- What it does: middle body of a fan-less servo motor. It grips the stator, carries its heat to the air and the machine, and joins two end castings 63 mm apart. The front one is bolted to the machine.
- Datum: front joint face, on the shaft axis.
- Stator: laminated steel, 122.2 ± 0.055 mm across, from 6.5 to 56.5 mm. It must not turn under 23.3 N m or slide, with the frame at 100 C. It gives off about 160 W.
- End castings: each enters by a 122.98 mm spigot, 4.5 long, with a 1.5 mm O-ring whose groove starts 0.8 from the joint.
- Screws: four M6 at each end, reaching up to 13.4 mm in, at (-33.25, 59.5) and each quarter turn from there.
- Side load: 244 N from the rear bearing, 129.5 mm behind the datum.
- Room: the 130 mm square of the mounting flange.
- Hosed down. 20,000 a year.

The section is the same from end to end, so I extrude it in 6063-T6 and saw it to 63 mm. An extrusion has no draft and no casting pores, which suits a wall that lives in tension.

The bore is 122 mm, 0.2 under the stator, and the frame is shrunk on hot. At 100 C aluminium has outgrown steel by 11e-6 x 80 x 122 = 0.11 mm, so the nominal fit is still 0.09 tight. The loosest pair keeps little, and that needs a test. The wall is 3 mm there.

The section comes with a 120.5 mm hole. Boring from both ends leaves a 1.5 mm wide ledge of it as the stator's stop. Registers of 123 mm open at 20 degrees to lead the O-rings in. They are finished after the frame is shrunk on, true to the stator's bore: the shrinking stretches the ends by over 0.1 mm, and the spigots have only 0.02 of play.

Eight ribs of three fins add surface, to about 0.045 m2 in all. At 10 W/m2K and 80 K over the air that sheds 0.045 x 10 x 80 = 36 W of the 160. The other 124 W must leave through the joint faces and the end castings, most of it into the machine, so the motor needs a metal mounting plate, and a heat run on one before its rating stands. Four of the ribs carry 5 mm ports, tapped M6 for 17 mm at each end, so their grooves are only 1.5 deep; the others go to about 9.

The model, in FreeCAD:

```python
"""Frame. Z runs rearward along the shaft from the motor's mounting face, so the front joint face, the brief's datum, is at z = 19; Y is up."""

from math import cos, hypot, radians, sin, tan
import FreeCAD as App
import Part
from FreeCAD import Vector

RING_LEAD_IN, RING_LEAD_ANGLE = 1.2, 20  # of the bores that take the O-rings
FLANGE = 130
HALF = FLANGE / 2
FRAME_R, FRAME_FRONT, FRAME_REAR = 64, 19, 82
RIB_IN, RIB_W, RIB_FIN = 27.5, 11.5, 1.7
RIB_MID = RIB_IN + RIB_W / 2
RIB_GROOVE = (RIB_W - 3 * RIB_FIN) / 2
SHALLOW_GROOVE, DEEP_GROOVE = 1.5, 9
BOLT_AT = (-RIB_MID, 59.5)  # four M6 bolts at each end, set like a pinwheel
BOLT_THREAD = 17
FRAME_BORE, FRAME_RAW_BORE, LEDGE_W = 122, 120.5, 1.5
REGISTER_D = 123
SPIGOT_L = 4.5
CORE_FRONT = 25.5
ORIGIN, AXIS_Z = Vector(0, 0, 0), Vector(0, 0, 1)


def lean(depth, angle):
    return depth * tan(radians(angle))


def turned(point, angle):
    x, y = point
    return x * cos(radians(angle)) - y * sin(radians(angle)), x * sin(radians(angle)) + y * cos(radians(angle))


def pinwheel(point):
    return [turned(point, 90 * k) for k in range(4)]


def outline(points, z):
    """A polygon; a third number rounds that corner."""
    corners = [Vector(p[0], p[1], z) for p in points]
    starts, ends, arcs = [], [], []
    for i, p in enumerate(points):
        corner = corners[i]
        if len(p) == 3:
            radius = p[2]
            u = (corners[i - 1] - corner).normalize()
            v = (corners[(i + 1) % len(corners)] - corner).normalize()
            half = u.getAngle(v) / 2
            start = corner + u * (radius / tan(half))
            end = corner + v * (radius / tan(half))
            middle = corner + (u + v).normalize() * (radius / sin(half) - radius)
            arcs.append(Part.Arc(start, middle, end).toShape())
        else:
            start = end = corner
            arcs.append(None)
        starts.append(start)
        ends.append(end)
    edges = []
    for i, arc in enumerate(arcs):
        if arc:
            edges.append(arc)
        edges.append(Part.LineSegment(ends[i], starts[(i + 1) % len(starts)]).toShape())
    return Part.Face(Part.Wire(edges))


def section(*points):
    """Half a section of a round piece, as (radius, z)."""
    corners = [Vector(r, 0, z) for r, z in points]
    return Part.Face(Part.makePolygon(corners + corners[:1]))


def register(d, face, length):
    """The bore that takes a spigot, from its mouth, with the lead-in for the O-ring; length is signed."""
    return [(d / 2 + lean(RING_LEAD_IN, RING_LEAD_ANGLE), face), (d / 2, face + (RING_LEAD_IN if length > 0 else -RING_LEAD_IN)), (d / 2, face + length)]


BOLTS = pinwheel(BOLT_AT)


def frame_section():
    """The extruded section: a round shell with eight ribs of three fins each, and four screw ports."""
    length = FRAME_REAR - FRAME_FRONT
    # The cylinder's seam is turned to lie under a rib
    shell = Part.makeCylinder(FRAME_R, length, Vector(0, 0, FRAME_FRONT)).rotated(ORIGIN, AXIS_Z, 55)
    ribs = []
    for side, depth in ((-1, SHALLOW_GROOVE), (1, DEEP_GROOVE)):
        comb = [(RIB_IN, HALF - 17)]
        for k in range(3):
            x = RIB_IN + k * (RIB_FIN + RIB_GROOVE)
            comb += [(x, HALF, 0.5), (x + RIB_FIN, HALF, 0.5)]
            if k < 2:
                root = min(depth / 2, 1.4)
                comb += [(x + RIB_FIN, HALF - depth, root), (x + RIB_FIN + RIB_GROOVE, HALF - depth, root)]
        comb.append((RIB_IN + RIB_W, HALF - 17))
        rib = outline([(side * p[0], *p[1:]) for p in comb][::-side], FRAME_FRONT).extrude(Vector(0, 0, length))
        ribs += [rib.rotated(ORIGIN, AXIS_Z, 90 * k) for k in range(4)]
    body = shell.multiFuse(ribs).removeSplitter()

    # Where the ribs' sides meet the shell
    feet = []
    for e in body.Edges:
        c = e.CenterOfMass
        if e.BoundBox.ZLength > length / 2 and abs(hypot(c.x, c.y) - FRAME_R) < 0.01:
            if min(abs(abs(v) - x) for v in (c.x, c.y) for x in (RIB_IN, RIB_IN + RIB_W)) < 0.01:
                feet.append(e)
    body = body.makeFillet(0.8, feet)

    return body.cut([Part.makeCylinder(2.5, length, Vector(x, y, FRAME_FRONT)) for x, y in BOLTS])


FRAME_FRONT_CUT = [*register(REGISTER_D, FRAME_FRONT, CORE_FRONT - LEDGE_W - FRAME_FRONT), (FRAME_RAW_BORE / 2, CORE_FRONT - LEDGE_W)]
REAR_REGISTER = register(REGISTER_D, FRAME_REAR, -SPIGOT_L - 0.3)
STATOR_SEAT = [REAR_REGISTER[-1], (FRAME_BORE / 2, REAR_REGISTER[-1][1] - 1), (FRAME_BORE / 2, CORE_FRONT), (FRAME_RAW_BORE / 2, CORE_FRONT)]

frame = frame_section()
# Bored from both ends, leaving a ledge for the stator
bore = section((0, FRAME_FRONT), *FRAME_FRONT_CUT, *STATOR_SEAT[:0:-1], *REAR_REGISTER[::-1], (0, FRAME_REAR))
frame = frame.cut(bore.revolve(ORIGIN, AXIS_Z, 360))
threads = [Part.makeCylinder(3, BOLT_THREAD, Vector(x, y, z)) for x, y in BOLTS for z in (FRAME_FRONT, FRAME_REAR - BOLT_THREAD)]
frame = frame.cut(threads)

result = frame
Part.show(result)
```
